In a machine cabinet, 220 V terminals stand on a shelf, and a person who opens the front door to reach the computer must not be able to touch them; this part closes the gap between shelf and deck, 223 mm high and 621 mm wide between the side walls, all of painted welded steel. A fan behind it draws up to 135 m3/h, part of which has to come through here, and one 3 mm earth wire passes 190 mm right of the middle and 20 mm above the shelf, in a grommet for a 14 mm hole. It carries no load, and 200 are needed a year.

The part has to stop fingers and pass air. A flat sheet of 1.5 mm DC01 does both. It fills the whole 621 x 223 mm opening and is welded to shelf, deck and both walls, so nobody can leave it out after service. It is then powder-coated with the body.

The air goes through 48 upright slots of 60 x 5 mm in two rows. A finger of 12 mm cannot enter a 5 mm slot. The slots stand 14 mm apart, which leaves 9 mm of steel between them. Together they open about 14,100 mm2, so even if the fan's whole 0.0375 m3/s came this way, it would flow at only 2.7 m/s.

The 14 mm hole for the earth wire lies below the slots. One laser program cuts outline, slots and hole, and nothing needs folding, because the welded edges hold the sheet flat.

The model, in CadQuery:

```python
"""Partition. Shuts the mains terminals off from the computer's room behind the door; no finger passes its vents."""

import cadquery as cq

SHEET = 1.5
BODY_W = 624
DECK_Z = 623
WALL_X = BODY_W / 2 - SHEET
SHELF_Z = 400
PARTITION_VENT_Z = 130
DOOR_LEAD = (190, 20)
VENT_W = 5
VENT_L = 60
VENT_PITCH = 14
VENTS = (24, 2)
LEAD_HOLE = 14

vents = (
    cq.Workplane("XZ", origin=(0, 0, PARTITION_VENT_Z))
    .rarray(VENT_PITCH, VENT_L + VENT_PITCH, *VENTS)
    .slot2D(VENT_L, VENT_W, 90)
    .extrude(-SHEET)
)
lead_hole = cq.Workplane("XZ").moveTo(*DOOR_LEAD).circle(LEAD_HOLE / 2).extrude(-SHEET)

partition = (
    cq.Workplane("XZ")
    .rect(2 * WALL_X, DECK_Z - SHELF_Z, centered=(True, False))
    .extrude(-SHEET)
    .cut(vents)
    .cut(lead_hole)
)

result = partition
```
